- This part drives a pillar drill's table up and down, and must hold it when the operator lets go of the crank. Greased steel gives a friction of about 0.1.
- Datum: the axis of the gear below. Distances to the right are toward the crank.
- Gear: 22 teeth, module 1.5, right-hand helix of 4.8 degrees, 16.56 mm pitch radius. This part's axis is 25.56 mm above the gear's.
- Housing: a 22 mm room that ends in a flat wall 11.5 mm to the right. A 14 mm hole leads through that wall to 24.8 mm.
- Rack: its tips stand 15 mm to the left.
- Crank: 14 mm bore, from 25.1 to 49.1 mm, with an M6 set screw at 32.1 mm.
- Load: 300 N along the axis, to the right.
- 5,000 a year.

Holding the table is what shapes this worm. It has a single thread with a 4.73 mm lead on a 9 mm pitch radius, a lead angle of 4.8 degrees. It holds while friction exceeds 0.084 x cos 20 = 0.08. With a 7 mm radius the limit would be 0.10, and the table could creep down.

Thread and shaft are one piece of C45, turned in one chucking so that they run true to each other. The thread is 23 mm long and 21 mm across. Its left end stays 3.6 mm clear of the rack. Its right end is the shoulder that carries the 300 N against the housing, so no thrust bearing is needed. A small groove at the shoulder's root lets it seat flat. The gap of the thread runs out through this face and by itself would leave about half a ring, with a knife edge that would scrape the iron and shed chips into the grease. So the edge at each end of the thread is cut back to where it is 0.5 mm thick; the 76 mm2 of thread then left on the shoulder carry 300 / 76 = 4 N/mm2.

The shaft is 13.95 mm across and turns directly in the iron. A 20 mm flat at its end takes the crank's set screw. It starts just outside the housing, so the part that runs in the hole stays round.

CAD program (CadQuery, mm):

```python
"""Worm. Its axis is z, toward the crank, and x points up; the origin lies 25.56 mm straight above the gear's axis."""

import math
import cadquery as cq

RUN = 0.05
MODULE = 1.5
PRESSURE_ANGLE = 20
RACK_T = 8
RACK_X = 30.1
HELIX = 4.8
GEAR_TEETH = 22
LIFT_PITCH = math.pi * MODULE / math.cos(math.radians(HELIX))
GEAR_R = GEAR_TEETH * LIFT_PITCH / (2 * math.pi)
WORM_R, WORM_L, WORM_SHAFT_D, WORM_FLAT, WORM_FLAT_L = 9, 23, 14, 5.5, 20
GEAR_X = RACK_X + RACK_T - MODULE + GEAR_R
CRANK_X = 78.3
CRANK_HUB_L = 24
WORM_END = CRANK_X + CRANK_HUB_L - 3 - GEAR_X
RELIEF_W = 1.3
RELIEF_DEEP = 0.25
THREAD_END = 0.5  # thickness to which the thread's knife edges are cut back


def tan(degrees):
    return math.tan(math.radians(degrees))


def half(depth):
    """Half the width of a gap, so far under the tips."""
    return math.pi * MODULE / 4 + (MODULE - depth) * tan(PRESSURE_ANGLE)


def rack_gap(tip):
    """One gap of the basic rack, whose teeth end at u = tip."""
    deep, over = 2.25 * MODULE, -0.5
    return (
        cq.Workplane("XZ")
        .polyline([(tip - over, -half(over)), (tip - over, half(over)), (tip - deep, half(deep)), (tip - deep, -half(deep))])
        .close()
    )


def relieved(r, shoulder, way=1):
    """The points of a relief groove that leads from a shoulder to a turned shaft."""
    return [(r - RELIEF_DEEP, shoulder), (r - RELIEF_DEEP, shoulder + way * RELIEF_W), (r, shoulder + way * RELIEF_W)]


tip, shaft, end = WORM_R + MODULE, (WORM_SHAFT_D - RUN) / 2, WORM_END

one_turn = cq.Wire.makeHelix(LIFT_PITCH, LIFT_PITCH, WORM_R)
groove = rack_gap(tip).sweep(cq.Workplane(obj=one_turn), isFrenet=True)

worm = (
    cq.Workplane("XY", origin=(0, 0, -WORM_L / 2))
    .circle(tip)
    .extrude(WORM_L)
    .rotate((0, 0, 0), (0, 0, 1), 90)
)
for k in range(-3, 3):
    worm = worm.cut(groove.translate((0, 0, k * LIFT_PITCH)))

# knife edges at the thread's ends, cut back along the line where the thread is THREAD_END thick under its end face
turn = lambda r, thick: 2 * math.pi * (WORM_L / 2 - thick - half(tip - r)) / LIFT_PITCH
edge = lambda r, thick: (r * math.cos(turn(r, thick)), r * math.sin(turn(r, thick)))
core, over = WORM_SHAFT_D / 2, -0.1
radii = [core + k * (tip + MODULE - core) / 8 for k in range(9)]
knife = (
    cq.Workplane("XY", origin=(0, 0, WORM_L / 2 - 1.5 * THREAD_END))
    .spline([edge(r, THREAD_END) for r in radii[::-1]])
    .threePointArc(edge(core, THREAD_END / 2), edge(core, over))
    .spline([edge(r, over) for r in radii[1:]], includeCurrent=True)
    .close()
    .extrude(2 * THREAD_END)
)
worm = worm.cut(knife).cut(knife.rotate((0, 0, 0), (1, 0, 0), 180))

journal = (
    cq.Workplane("XZ")
    .polyline([(0, WORM_L / 2), *relieved(shaft, WORM_L / 2), (shaft, end - 0.7), (shaft - 0.7, end), (0, end)])
    .close()
    .revolve(360, (0, 0, 0), (0, 1, 0))
)
worm = worm.union(journal)

# flat for the crank's screw
flat = (
    cq.Workplane("XY")
    .box(2 * shaft, shaft - WORM_FLAT, WORM_FLAT_L, centered=(True, False, False))
    .translate((0, -shaft, end - WORM_FLAT_L))
)
worm = worm.cut(flat)

result = worm
```
